A belt guard needs a wall on its pump side, to keep hands from where the belts run onto the pulleys. Sizes are y from the pump's bore axis toward the motor, and z from the floor.

The guard's steel band is open below z 107. Inside, it has a radius of 227.5 about (-65, 314) and 117.5 about (391, 211), joined by a straight top. Your wall covers the part behind y -100. It must clear the pump's round end cover, 320 in diameter at (0, 280), and the motor's 100 mm hub at (391, 211), which slides 42 toward the pump and 30 away.

A separate shield, which closes the gap under the pump's end cover on the motor's side, will be screwed on at (186, 140) and (186, 220), and the guard's floor at (185.5, 115) and (490.5, 115), all with M5 screws. Another shield stands on the motor's feet, 3 mm outside your wall, and slides with the motor; it covers what the wall leaves open round the hub. The pulleys run 11 mm from the wall's outer face. 500 a year, painted.

The wall is flat and carries little load, so it is 2 mm DC01 sheet, cut by laser. Its outer edge follows the inside of the band, to which it is stitch-welded.

Two arches open downward, so that the guard can be lowered over pump and motor. The one round the pump's end cover has a radius of 164 mm, which leaves 4 mm. Beside the cover's lower half the gap widens, to 87 mm at z 140, and there the screwed-on shield closes it. The motor's arch runs from y 295 to 475, which keeps 4 mm from the hub at both ends of its slide. Up to 76 mm then stays open on the hub's other side, which the motor's sliding shield covers. Either opening is wide enough for a hand, so the belts mustn't run without both shields.

At the shield's two screws, 2 mm of sheet would hold only two and a half turns of M5. These holes are 6.4 mm and take self-clinching nuts. The nuts stand 2 mm inside the wall, and 7 mm remain to the pulleys. The two floor screws pass through plain 5.5 mm holes. Most exposed corners are rounded to 3 mm. After painting, the nuts' threads stay bare.

The model, in build123d:

```python
"""Nip plate. Shuts the guard's pump side behind y -100; the motor can slide in its arch.
It is drawn flat: X is the brief's y, Y is its z, and Z = 0 is the outer face"""

from math import acos, atan2, cos, degrees, dist, radians, sin
from build123d import *

BOSS_Z = 79
SLIDE_IN, SLIDE_OUT = 42, 30  # the motor's travel to fit and to tension the belts, ISO 155
AXIS_Z = 280
BORE_D, ROTOR_D = 250, 198
OFFSET, SEAL_ANGLE = (BORE_D - ROTOR_D) / 2, 150
END_D = 320
MOTOR_H = 132
MOTOR_Y = 391
MOTOR_Z = BOSS_Z + MOTOR_H
MOTOR_HUB_D = 100
GUARD_T = 2
GUARD_HEM_Z = 107
GUARD_CENTRE, GUARD_R = (-65, 314), 230
BAND_T = 2.5  # thickness of the guard's band
GUARD_END_R, NIP_PLATE_Y, NIP_GAP = 120, -100, 4
FLOOR_SCREWS_AT = (-250, -20, 208, 513)
FLOOR_SCREW_UP = 8
ARCH_R = MOTOR_HUB_D / 2 + NIP_GAP
NIP_SCREWS = [(186, 140), (186, 220)]
CLINCH_HOLE = 6.4
CLEARANCE = {5: 5.5, 6: 6.6, 8: 9, 10: 11}
CUT = Mode.SUBTRACT


def polar(r, angle, centre=(0, 0)):
    return centre[0] + r * cos(radians(angle)), centre[1] + r * sin(radians(angle))


HUB = polar(OFFSET, SEAL_ANGLE)
ROTOR_Y = HUB[0]
FLOOR_SCREWS = [(ROTOR_Y + y, GUARD_HEM_Z + FLOOR_SCREW_UP) for y in FLOOR_SCREWS_AT]


def outline(corners):
    """A polygon; a third number rounds its corner."""
    clockwise = sum(a[0] * b[1] - a[1] * b[0] for a, b in zip(corners, corners[1:] + corners[:1])) < 0
    with BuildSketch() as sketch:
        Polygon(*[c[:2] for c in (corners[::-1] if clockwise else corners)], align=None)
        for corner in corners:
            if len(corner) == 3:
                fillet(sketch.vertices().sort_by_distance((*corner[:2], 0))[0], corner[2])
    return sketch.sketch


def oblong(u0, u1, v0, v1, r=0):
    return outline([(u, v, r) if r else (u, v) for u, v in ((u0, v0), (u1, v0), (u1, v1), (u0, v1))])


def prism(shape, z0, z1, on=Plane.XY, mode=Mode.ADD, taper=0):
    extrude(on.offset(z0) * shape, abs(z1 - z0), dir=on.z_dir * (1 if z1 > z0 else -1), taper=taper, mode=mode)


def corners(part, inside=True):
    """The sharp inside edges of a part, or its sharp outside edges."""
    sides = {}
    for face in part.faces():
        for edge in face.edges():
            sides.setdefault(edge, []).append(face.normal_at(edge @ 0.5))
    return ShapeList(edge for edge, n in sides.items() if len(n) == 2 and n[0].cross(n[1]).dot(edge % 0.5) * (-1 if inside else 1) > 0.5)


def rod(d, z0, z1, at=((0, 0),), on=Plane.XY, mode=Mode.ADD):
    with BuildSketch() as sketch:
        with Locations(*at):
            Circle(d / 2)
    prism(sketch.sketch, z0, z1, on, mode)


def drill(d, z0, z1, at=((0, 0),), on=Plane.XY):
    rod(d, z0, z1, at, on, CUT)


def slots(length, width, z0, z1, at=((0, 0),), on=Plane.XY, turn=0, mode=CUT):
    with BuildSketch() as sketch:
        with Locations(*at):
            SlotOverall(length, width, rotation=turn)
    prism(sketch.sketch, z0, z1, on, mode)


def tangent_angles(big, small, difference):
    """Where the upper and the lower common tangent touch two circles whose radii differ so."""
    line, spread = degrees(atan2(small[1] - big[1], small[0] - big[0])), degrees(acos(difference / dist(big, small)))
    return line + spread, line - spread


def guard_outline(inset, low):
    """The guard seen along the shafts, down to the height low."""
    end, r_big, r_small = (MOTOR_Y, MOTOR_Z), GUARD_R - inset, GUARD_END_R - inset
    upper, _ = tangent_angles(GUARD_CENTRE, end, r_big - r_small)
    front, back = polar(r_big, 180, GUARD_CENTRE), polar(r_small, 0, end)
    with BuildSketch() as sketch:
        with BuildLine():
            CenterArc(end, r_small, 0, upper)
            Line(polar(r_small, upper, end), polar(r_big, upper, GUARD_CENTRE))
            CenterArc(GUARD_CENTRE, r_big, upper, 180 - upper)
            Polyline(front, (front[0], low), (back[0], low), back)
        make_face()
    return sketch.sketch


def guard_blank():
    with BuildPart() as blank:
        prism(guard_outline(BAND_T, GUARD_HEM_Z), 0, GUARD_T)
        drill(CLEARANCE[5], 0, GUARD_T, FLOOR_SCREWS)
    return blank.part


cover = END_D + 2 * NIP_GAP
with BuildPart() as plate:
    add(guard_blank())
    split(bisect_by=Plane.YZ.offset(NIP_PLATE_Y))
    slots(AXIS_Z + cover, cover, 0, GUARD_T, [(0, AXIS_Z / 2)], turn=90)
    prism(oblong(MOTOR_Y - SLIDE_IN - ARCH_R, MOTOR_Y + SLIDE_OUT + ARCH_R, 0, MOTOR_Z + ARCH_R, ARCH_R), 0, GUARD_T, mode=CUT)
    fillet(corners(plate.part, inside=False).filter_by(Axis.Z).sort_by(Axis.X)[:-1].sort_by(Axis.Y)[:-1], 3)
    drill(CLINCH_HOLE, 0, GUARD_T, NIP_SCREWS)

result = plate.part
```
